Presses a flat heating element, through a thin dimpled plate, against the underside of a pump's boiler. Six sit in a ring, one per 60° sector. Datum: pump axis and the sector's middle line (x), in mm.
- Studs: M12 at (204, 55), (204, −55) and (120, 0), nuts tightened to 28 N·m with anti-seize.
- Heater terminals: 9 across, at (218, −20) and (78, 0). These stems are earthed sheath; only their M4 tips, 24 mm beyond the plate, are live at 480 V.
- Element: a serpentine from about x 73 to x 223.
- The boiler's skirt has a 270 inside radius. Inside it, a cooling tube and a thermocouple's tube come in as far as radius 239.
- Heater sheath at about 550 °C.
- Removed whenever a heater is changed.
- 360 a year.

At 28 N·m with anti-seize (nut factor about 0.15) each M12 stud pulls about 28 / (0.15 × 0.012) = 15.6 kN, so three nuts put 47 kN on the plate. It has to stay flat between studs 110 mm apart, or the element loses contact in the middle. I use 12 mm steel; at 6 mm it would bend eight times as far.

The outline is a sector from x 50 out to a 236 mm radius, which covers nearly all of the element and leaves at least 5 mm to the next plate. It is flat, so laser cutting does the whole job.

Stud holes are 14.5 mm. Terminal holes are 14 mm, which keeps 2.5 mm round each stem. I add a third terminal hole at (218, 20), so the plate fits either way up. The finish is blackening, because paint would burn off.

CAD program (CadQuery, mm):

```python
"""Clamping plate."""

from math import cos, radians, sin, tan
import cadquery as cq

PLATE = 12
HEATER_X = 218
HEATER_PITCH = 28
HEATER_YS = [-20, 82, -90, 74, -58, 42, 0]
TERMINALS = [(HEATER_X, HEATER_YS[0]), (HEATER_X - 5 * HEATER_PITCH, 0)]
TERMINAL_HOLE = 14
STUDS = [(204, 55), (204, -55), (120, 0)]
STUD_HOLE = 14.5
SECTOR_R, SECTOR_X, SECTOR_GAP = 236, 50, 3


def polar(r, angle):
    return (r * cos(radians(angle)), r * sin(radians(angle)))


SECTOR_Y = SECTOR_X * tan(radians(30)) - SECTOR_GAP
SECTOR = [(SECTOR_X, SECTOR_Y), (SECTOR_X, -SECTOR_Y), *[polar(SECTOR_R, a) for a in (-29, 29)]]

result = (
    cq.Workplane("XY")
    .polyline(SECTOR[:3])
    .threePointArc((SECTOR_R, 0), SECTOR[-1])
    .close()
    .pushPoints(STUDS)
    .circle(STUD_HOLE / 2)
    .pushPoints([*TERMINALS, (HEATER_X, -HEATER_YS[0])])  # either way up
    .circle(TERMINAL_HOLE / 2)
    .extrude(PLATE)
)
```
